Between the motor and the output gear of a robot's side brush lie two intermediate shafts, steel pins of 2 mm, and one gear design should serve on both, which makes 800,000 a year. Neighbouring shafts are 14 mm apart; the motor has a 12-tooth brass pinion of module 0.5, its teeth shifted outward by 0.3 module, and the output gear has 44 teeth, shifted inward as much and 3.4 mm wide, and sees up to 0.2 N m at stall. With heights from the gearbox floor, the output gear's teeth lie from 0.2 to 3.6 mm, the motor pinion's from 8.3 to 12.8 mm, and the two gears have room from 0 to 8.2 mm and from 4.1 to 12.3 mm.

Equal shaft spacing lets each stage repeat the same pair, 12 teeth driving 44. One compound gear with both sets of teeth then fits either pin, and needs one tool.

It is moulded in nylon. At stall the output teeth carry 0.2/0.011 = 18 N. Over a 3.4 mm face, with a form factor of about 0.3, that is 35 MPa at the pinion's root, for short spells only.

The pinion's teeth are shifted outward by 0.3 module, which keeps 12 teeth from being undercut. The wheel's are shifted inward as much, so the spacing stays 14 mm.

The wheel is 3.4 mm wide and the pinion 4.1 mm long. With a thrust collar of 0.3 mm the gear is 7.8 mm long, which leaves 0.4 mm of end play. The wheel is cored to a 2 mm web to limit sink and warping. The bore is 2.1 mm, chamfered at both ends.

The part in CadQuery (millimetres):

```python
"""Brush gear, drawn upside down: z = 0 is the end with the thrust collar, which is its upper end in the gearbox."""

import math
import cadquery as cq


class Gear:
    def __init__(self, module, teeth, shift):
        self.module, self.teeth, self.shift = module, teeth, shift


THIN = 2
PIN = 2
PIN_PLAY = 0.1
GEAR_COLLAR = 0.3
PINION = Gear(0.5, 12, 0.3)
BRUSH_WHEEL = Gear(0.5, 44, -0.3)
BRUSH_GEAR_WIDTH = 3.4
BRUSH_LEVEL = 4.1


def polar(radius, angle):
    return radius * math.cos(math.radians(angle)), radius * math.sin(math.radians(angle))


def tip(gear):
    return gear.module * (gear.teeth / 2 + 1 + gear.shift)


def toothed(gear, level):
    """Involute teeth of 20 degrees, one of them on +x. The wheels give most of the backlash."""
    pressure, pitch_r = math.radians(20), gear.module * gear.teeth / 2
    base, root = pitch_r * math.cos(pressure), tip(gear) - 2.25 * gear.module
    thickness = gear.module * (math.pi / 2 + 2 * gear.shift * math.tan(pressure) - (0.05 if gear.shift > 0 else 0.15))
    involute = lambda angle: math.tan(angle) - angle
    half = lambda r: math.degrees(thickness / 2 / pitch_r + involute(pressure) - involute(math.acos(min(base / r, 1))))
    foot, step = max(base, root), 360 / gear.teeth
    middle, top = (foot + tip(gear)) / 2, tip(gear)

    outline = cq.Workplane("XY", origin=(0, 0, level)).moveTo(*polar(root, -half(foot)))
    for angle in (k * step for k in range(gear.teeth)):
        outline = (
            outline.lineTo(*polar(foot, angle - half(foot)))
            .threePointArc(polar(middle, angle - half(middle)), polar(top, angle - half(top)))
            .lineTo(*polar(top, angle + half(top)))
            .threePointArc(polar(middle, angle + half(middle)), polar(foot, angle + half(foot)))
            .lineTo(*polar(root, angle + half(foot)))
            .lineTo(*polar(root, angle + step - half(foot)))
        )
    return outline.close()


def spin(*points):
    """Revolves a profile of (radius, z) about z."""
    return cq.Workplane("XZ").polyline(points).close().revolve(360, (0, 0), (0, 1))


def dish_gear(gear, hub, face, web):
    """The space that cores a wheel between its hub and rim, from a face down to the web."""
    rim = tip(gear) - 2.25 * gear.module - 1.5
    return spin((hub, face), (rim, face), (rim - 0.1, web), (hub + 0.1, web))


def bore(diameter, length, size):
    """A bore with a chamfer at both mouths."""
    radius = diameter / 2
    return spin(
        (0, 0),
        (radius + size, 0),
        (radius, size),
        (radius, length - size),
        (radius + size, length),
        (0, length),
    )


wheel = BRUSH_WHEEL
pinion = PINION
width = BRUSH_GEAR_WIDTH
length = GEAR_COLLAR + BRUSH_GEAR_WIDTH + BRUSH_LEVEL

result = (
    cq.Workplane("XY")
    .circle((PIN + 2.6) / 2)
    .extrude(GEAR_COLLAR)
    .union(toothed(wheel, GEAR_COLLAR).extrude(width))
    .union(toothed(pinion, GEAR_COLLAR + width).extrude(BRUSH_LEVEL))
    .cut(dish_gear(wheel, PIN / 2 + 2, GEAR_COLLAR, GEAR_COLLAR + width - THIN))
    .cut(bore(PIN + PIN_PLAY, length, GEAR_COLLAR))
)
```
